The gripper of a palletizing robot needs a plate between itself and the robot's tool flange. Datum: the flange face, with 0° at its dowel.

Above is an ISO 9409-1-125-6-M10 flange: 160 mm outside, an 80 mm pilot recess 8 mm deep, six M10 threads on a 125 mm circle from 30°, and a 10 mm dowel on the same circle that stands out 12 mm.

Below is the gripper's top plate, 236 mm across, with six M10 threads on a 200 mm circle from 0° and three 10 mm dowel holes on it at 90°, 210° and 330°. Fitters must be able to drop the gripper from above while your plate stays on the flange.

It carries 2.2 kN hanging, 670 N m of twist and 370 N m of tilt. Every kilogram here comes off the payload. 100 a year.

Dropping the gripper from above decides the layout. The six screws to the flange enter from below and are countersunk, so the gripper's plate can lie flat over them. The six gripper screws go down through 11 mm holes on the 200 mm circle, where their heads stand clear of the 160 mm flange.

Tilt and weight put about 1.6 kN on one outer screw, 37.5 mm from the inner circle. At 14 mm thickness that bends the plate to about 45 MPa between the countersinks, and to about 60 at 0°, where the dowel's slot takes 10 of the 40 mm between them. 7075-T6 bears either with ease. The flange's dowel also fits inside the 14 mm.

In aluminium 7075-T6 the plate weighs about 1.7 kg; in steel it would be 4.8.

A spigot of 79.96 mm centres it. The dowel only sets the angle, so it stands in a radial slot with 1 mm of room each way and can't fight the spigot. Outline and spigot are turned in one setting, then the holes and the slot are cut.

The model, in CadQuery:

```python
"""Adapter."""

import math
import cadquery as cq


def polar(r, angle):
    return (r * math.cos(math.radians(angle)), r * math.sin(math.radians(angle)))


def bolt_circle(d, count, first=0):
    return [polar(d / 2, first + 360 * k / count) for k in range(count)]


FLANGE_PILOT = 80
FLANGE_HOLES = bolt_circle(125, 6, 30)
FLANGE_DOWEL = (62.5, 0)
ADAPTER_D, ADAPTER_T, ADAPTER_HOLES, ADAPTER_DOWELS = 236, 14, bolt_circle(200, 6), bolt_circle(200, 3, 90)
SLOT_PLAY = 0.03
SLOT_FLOAT = 1

r, pilot = ADAPTER_D / 2, FLANGE_PILOT / 2 - 0.02
adapter = (
    cq.Workplane("XZ")
    .polyline([(0, -ADAPTER_T), (r - 1, -ADAPTER_T), (r, 1 - ADAPTER_T), (r, -1), (r - 1, 0), (pilot, 0), (pilot, 5), (pilot - 1, 6), (0, 6)])
    .close()
    .revolve(360, (0, 0, 0), (0, 1, 0))
)

# Clearance holes for ISO 10642 screws, whose heads are 2.24 d across
adapter = (
    adapter.faces("<Z")
    .workplane(origin=(0, 0, -ADAPTER_T))
    .pushPoints(FLANGE_HOLES)
    .cskHole(1.1 * 10, 2.24 * 10, 90)
)

adapter = (
    adapter.copyWorkplane(cq.Workplane("XY"))
    .pushPoints(ADAPTER_HOLES)
    .hole(11)
    .pushPoints(ADAPTER_DOWELS)
    .hole(10)
)

# The pilot centres and the dowel only clocks, so its slot lies along the radius.
dowel_slot = (
    cq.Workplane("XY", origin=(0, 0, -ADAPTER_T))
    .center(*FLANGE_DOWEL)
    .slot2D(2 * SLOT_FLOAT + 10 + SLOT_PLAY, 10 + SLOT_PLAY)
    .extrude(ADAPTER_T)
)

result = adapter.cut(dowel_slot)
```
